A flat three-core lead, 4.2 x 1.4 mm, leaves a small greased gearbox through its end wall. Design the piece that closes the opening round the lead and keeps the lead from creasing at the wall.

The wall is 1.2 mm thick. Its window is 6 mm wide and 2.8 mm high, with 0.5 mm corners, and is split at mid-height: one half is in each of two case sections, which are screwed together over your piece. Measured from the wall's outer face, a circuit board begins 2.4 mm inside. Between the locating tabs there is 7.3 mm of width. Outside, nothing limits it.

The lead has no plug yet when the piece goes on. Users pull and bend the lead by hand. Air is 0 to 60 °C. We build 50,000 a year.

The split window can do the clamping if the piece is soft and slightly too tall. I make the neck 3.2 mm high for the 2.8 mm window, so closing the case squeezes it by 0.4 mm onto the lead. The passage is the lead's own 4.2 x 1.4 mm. NBR suits this because it stands grease.

A flange on each side of the wall, 7 x 5 x 1 mm, stops it from being pulled out or pushed in. The inner one ends 2.2 mm from the outer face, just short of the board, and passes between the tabs.

Outside, a 4.8 mm snout tapers from 6.6 x 4.4 to 6 x 3.2 mm, so it is stiffest at the wall and the lead bends gradually. It is pressed between two mould halves round a blade that forms the passage; the soft flanges come off the blade and out of the halves without trouble.

CAD program (build123d, mm):

```python
"""Grommet. Its origin lies on the outside of the end wall; the lead leaves along -x."""

from build123d import *

WALL = 1.2
CORE_D = 1.4
FLANGE_W, FLANGE_H, FLANGE_T = 7, 5, 1
SNOUT_L, SNOUT_ROOT, SNOUT_TIP = 4.8, (6.6, 4.4), (6, 3.2)
NECK_W = 6
NECK_H = 3.2
FLANGE_R, FLANGE_EDGE_R, SNOUT_R = 0.5, 0.18, 0.8


def lead_passage():
    with BuildSketch(Plane.YZ) as passage:
        SlotCenterToCenter(2 * CORE_D, CORE_D)
    return passage.sketch


with BuildPart() as grommet:
    with BuildSketch(Plane.YZ.offset(-FLANGE_T)):
        RectangleRounded(*SNOUT_ROOT, SNOUT_R)
    with BuildSketch(Plane.YZ.offset(-FLANGE_T - SNOUT_L)):
        RectangleRounded(*SNOUT_TIP, SNOUT_R)
    loft()
    with BuildSketch(Plane.YZ.offset(-FLANGE_T), Plane.YZ.offset(WALL)):  # with an inner flange
        RectangleRounded(FLANGE_W, FLANGE_H, FLANGE_R)
    extrude(amount=FLANGE_T)
    shoulder = grommet.faces().filter_by(Plane.YZ).sort_by(Axis.X)[1]
    fillet(shoulder.outer_wire().edges(), FLANGE_EDGE_R)
    with BuildSketch(Plane.YZ):
        RectangleRounded(NECK_W, NECK_H, FLANGE_R)
    extrude(amount=WALL)
    extrude(lead_passage(), amount=2 * SNOUT_L, both=True, mode=Mode.SUBTRACT)

result = grommet.part
```
